Two bearing housings carry a hot roller, and each needs a cap on its outer face. One end must fix the roller lengthwise; the other must let it grow. A single part for both ends is wanted, 240 a year.

- Housing face: 180 mm across, with four holes for M10 screws on a 156 mm circle.
- The screws are M10 × 25 and pass 8 mm of housing and 10 mm of tapped plate below the cap.
- Bearing outer ring: 110 mm outside. At the fixed end it is flush with the housing face and must be held there.
- At the free end the ring stands 0.4 mm proud and moves 0.8 mm further out when hot. A wave spring, 110 mm outside, 100 mm inside and 2.6 mm high as fitted, presses on it.
- The inner ring, 76 mm outside, turns with the shaft.
- Temperature up to 130 °C.

Both jobs fit in one ring if its two sides differ. I turn it from a flame-cut S235 ring, 180 mm outside like the housing, with a 100 mm bore that clears the turning inner ring by 12 mm all round.

One side is flat. At the fixed end it lies on the housing and holds the outer ring, which is flush with it, by a 5 mm wide edge.

The other side has a recess of 110.2 mm diameter, 3 mm deep. Turned over for the free end, it takes the 0.4 mm by which the ring stands out and the 2.6 mm spring. When the roller has grown by 0.8 mm, 1.8 mm is still left for the spring.

The thickness is 7 mm, because 25 - 8 - 10 = 7 uses the screws' full length. That leaves 4 mm behind the recess, ample for a spring's push. Four 11 mm holes take the screws. Nothing else centres the cap, so it can sit 0.5 mm to one side, while the recess as drawn clears the bearing's outer ring by only 0.1 mm all round. At the free end its rim can then stand in the ring's way and stop the roller from growing. Before the cap is made, the recess must be opened from 110.2 to 112 mm, which gives the ring 1 mm all round.

CAD program (CadQuery, mm):

```python
"""Bearing cap. Its flat side holds the drive end's bearing. Turned over, it lets the idle end's float on a wave spring."""

import cadquery as cq

CLEAR = {3: 3.4, 4: 4.5, 5: 5.5, 6: 6.6, 8: 9, 10: 11, 12: 13.5}
HOT_HOUSING_BOLTS = 156
HOT_FLANGE = 180
HOT_CAP = 7
HOT_FLOAT = (0.4, 3)

cap = (
    cq.Workplane("XY")
    .circle(HOT_FLANGE / 2)
    .circle(100 / 2)
    .extrude(HOT_CAP)
)
cap = cap.cut(
    cq.Workplane("XY", origin=(0, 0, HOT_CAP))
    .circle(110.2 / 2)
    .extrude(-HOT_FLOAT[1])
)
cap = cap.cut(
    cq.Workplane("XY")
    .polarArray(HOT_HOUSING_BOLTS / 2, 45, 360, 4)
    .circle(CLEAR[10] / 2)
    .extrude(HOT_CAP)
)

result = cap
```
